The white front half of a serving robot's body, through which guests take food from three shelves. x across, y rearward from the centre, z above the floor; 200 a year.

- Shelves 358 wide, lids up to z 985, lowest shelf underside z 289.
- Shelf blocks at x ±176.5 to ±186.5, y ±32, rising 50 from z 289, 522 and 755, join the shelves to uprights behind the shell.
- The uprights' corners reach radius 211, up to z 845.
- M4 screws at (±191, 617) and (±60, 1002.5), x and z, are driven from the front. They are captive in bosses glued inside the shell.
- A matching rear half meets it at y 0. A base of radius 225 ends at z 266.
- The neck's four columns stand within x ±38, y ±24; the head covers radius 80.
- Side covers hide service access at z 650 to 870.
- Screen leads with plugs pass at z 1070, needing 22 mm.
- It slides off forward once the side covers, the head and the screen are off, since the covers curve round its flanks and the screen hangs in front of it on a bracket from the neck; hands and trolleys bump it.

A large, smooth half-shell at 200 a year suits vacuum forming: one tool and 5 mm ABS sheet. At z 600 the pull draws 457 mm of width out to about 870, which leaves a wall of about 2.6 mm on average, and less in the tunnel's corners. The outer skin and the tunnel round the shelves come in one pull, joined by a rounded nose of 6.5 mm that is pleasant to reach past.

The opening is 365 wide and runs from z 286 to 994. It widens toward the front by 0.021 mm per mm on each side, so the shell leaves its tool. The outside swells to a radius of 228.5 and clears the uprights' corners up to their tops.

Everything that crosses the tunnel wall is notched from the rear edge, so the shell slides forward past it. There are three notches a side for the shelf blocks, 33.5 deep, a 50 mm deep service window at each flank, and a neck notch of ±42 by 29.

That edge stops 0.25 mm short of the middle. Four 5 mm holes let a key through to the screws, and a 22.3 mm hole passes the leads.

The model, in build123d:

```python
"""Front frame."""

import math
from functools import cache
from build123d import *

SIDES = (-1, 1)
WALL = 2.5  # ABS, as formed
SEAM = 0.25  # half of the gap between front and rear shells
BASE_TOP = 266
BODY = [(222, 250), (225, 380), (227.5, 500), (228.5, 600), (226.5, 700), (220, 800), (209, 885), (197, 940), (180, 990), (154, 1045), (120, 1092)]
CROWN_Z, CROWN_FALL, SHOULDER_R = 1099, 0.11, 16
TUNNEL_W, TUNNEL_Z, TUNNEL_R, TUNNEL_DRAFT, NOSE_R = 365, (286, 994), (8, 98), 0.021, 6.5
SERVICE_WINDOW, NECK_NOTCH = (50, 650, 870), (42, 29)
SIDE_SCREW = (191, 617)
SIDE_HOLE_D = 5
CROWN_SCREW = (60, TUNNEL_Z[1] + SIDE_SCREW[0] - TUNNEL_W / 2)  # behind the screen and on the back
FRAME_SCREWS = [(s * x, z) for x, z in (SIDE_SCREW, CROWN_SCREW) for s in SIDES]
STOP_HOLE = 22
LEAD_HOLE_Z = 1070
SHELVES = [289 + 233 * k for k in range(3)]
PIVOT_Z = 37
PIVOT_HALF = 32
NECK_R = 80
NECK_SEAT = CROWN_Z - NECK_R * CROWN_FALL  # under the neck the crown is all but flat, so that the rear frame slides off with the head on


def level(z):
    return Plane.XY.offset(z)


def front(y):
    """Sketch in (x, z); the normal is -Y."""
    return Plane.XZ.offset(-y)


def leaning(origin, lean):
    """Plane that faces the front and leans back."""
    return Plane(origin, x_dir=(1, 0, 0), z_dir=(0, -math.cos(math.radians(lean)), math.sin(math.radians(lean))))


def mirrored(corners):
    """The right half of an outline, followed by its left half."""
    return [*corners, *[(-c[0], *c[1:]) for c in reversed(corners)]]


def outline(corners):
    """Polygon through (u, v) or (u, v, corner radius)."""
    with BuildSketch() as sketch:
        with BuildLine():
            Polyline([c[:2] for c in corners], close=True)
        make_face()
        for u, v, r in [c for c in corners if len(c) > 2 and c[2]]:
            fillet(vertices().sort_by_distance((u, v, 0))[0], r)
    return sketch.sketch if sketch.face().normal_at().Z > 0 else Sketch([-sketch.face()])


def rounded(size, r=0, at=((0, 0),)):
    """Rectangles with corner radius r; slots where r is half the shorter side."""
    with BuildSketch() as sketch:
        with Locations(*at):
            if 2 * r >= min(size):
                SlotOverall(max(size), min(size), rotation=90 * (size[1] > size[0]))
            elif r:
                RectangleRounded(*size, r)
            else:
                Rectangle(*size)
    return sketch.sketch


def circles(points, d):
    with BuildSketch() as sketch:
        with Locations(*points):
            Circle(d / 2)
    return sketch.sketch


def pad(plane, sketch, depth, mode=Mode.ADD):
    extrude(plane * sketch, amount=depth, dir=plane.z_dir, mode=mode)


def pocket(plane, sketch, depth):
    pad(plane, sketch, depth, Mode.SUBTRACT)


def holes(plane, points, d, depth):
    pocket(plane, circles(points, d), depth)


def keep(plane):
    """Keeps what lies on the side to which the plane faces."""
    split(bisect_by=plane, keep=Keep.TOP)


def inset(rows, by, steps=16):
    """Points on the smooth curve through rows, moved to its left."""
    domed = rows[-1][0] == 0
    with BuildLine() as curve:
        Spline(*rows, *[(-r, z) for r, z in rows[-2::-1] if domed])
    edge, step = curve.edges()[0], 1 / steps / (1 + domed)
    return [edge @ (k * step) + (edge % (k * step)).rotate(Axis.Z, 90) * by for k in range(steps + 1)]


@cache
def body(wall=0.0):
    """The solid capsule; with a wall, the room inside it (or, if negative, a skin over it)."""
    line, seat = inset(BODY, wall), NECK_SEAT - wall * math.hypot(1, CROWN_FALL)
    with BuildPart() as part:
        with BuildSketch(Plane.YZ):
            with BuildLine():
                Spline(*line)
                Polyline(line[-1], (line[-1].X, 1120), (0, 1120), (0, line[0].Y), line[0])
            make_face()
            add(outline([(0, seat + NECK_R * TUNNEL_DRAFT), (NECK_R, seat), (200, seat - (200 - NECK_R) * CROWN_FALL), (200, 1200), (0, 1200)]), mode=Mode.SUBTRACT)
            fillet(vertices().filter_by(lambda v: v.X > NECK_R + 1).sort_by(Axis.Y)[-1], SHOULDER_R - wall)
        revolve(axis=Axis.Z)
    return part.part


@cache
def body_line(wall=0.0):
    return Edge.make_spline(inset(BODY, wall))


def body_radius(z, wall=0.0):
    return body_line(wall).find_intersection_points(Axis((0, z, 0), (1, 0, 0)))[0].X


@cache
def tunnel(wall=0.0):
    """The front half of the opening, which widens toward its mouth."""
    def section(depth):
        g = wall + depth * TUNNEL_DRAFT
        return front(-depth) * outline(mirrored([(TUNNEL_W / 2 + g, TUNNEL_Z[0] - g, TUNNEL_R[0] + g), (TUNNEL_W / 2 + g, TUNNEL_Z[1] + g, TUNNEL_R[1] + g)]))
    with BuildPart() as part:
        loft([section(-20), section(250)], ruled=True)
    return part.part


@cache
def arch(wall=0.0):
    """The front of the capsule round the tunnel, with its rounded nose."""
    with BuildPart() as part:
        add(body(wall))
        add(tunnel(wall), mode=Mode.SUBTRACT)
        keep(front(15))
        fillet(edges().filter_by(lambda e: e.bounding_box().max.Y < -40 and tunnel(wall).shell().distance_to(e @ 0.5) < 0.01), NOSE_R - wall)
    return part.part


def pivot_notches():
    """Where the pivot blocks pass through the tunnel's wall, seen from the front."""
    spans = [(z - (10 if z == SHELVES[0] else 4), z + PIVOT_Z + 16) for z in SHELVES]
    return [rounded((22, b - a), 4, [(s * 181, (a + b) / 2)]) for a, b in spans for s in SIDES]


def window_notches():
    _, low, high = SERVICE_WINDOW
    return [rounded((44, high - low), 8, [(s * 216, (low + high) / 2)]) for s in SIDES]


def neck_notch():
    return rounded((2 * NECK_NOTCH[0], 36), 8, [(0, CROWN_Z - 5)])


@cache
def frame_half():
    with BuildPart() as part:
        add(arch())
        add(arch(WALL), mode=Mode.SUBTRACT)
        keep(front(-SEAM))
        keep(level(BASE_TOP))
        for notch in pivot_notches():
            pocket(front(0), notch, PIVOT_HALF + 1.5)
        for notch in window_notches():
            pocket(front(0), notch, SERVICE_WINDOW[0])
        pocket(front(0), neck_notch(), NECK_NOTCH[1])
        holes(front(-100), FRAME_SCREWS, SIDE_HOLE_D, 80)
    return part.part


def shoulder(z):
    """Tangent to the front of the body at that height."""
    return leaning((0, -body_radius(z), z), math.degrees(math.atan2(body_radius(z - 1) - body_radius(z + 1), 2)))


with BuildPart() as part:
    add(frame_half())
    holes(shoulder(LEAD_HOLE_Z).offset(2), [(0, 0)], STOP_HOLE + 0.3, -8)  # for the screen's leads

result = part.part
```
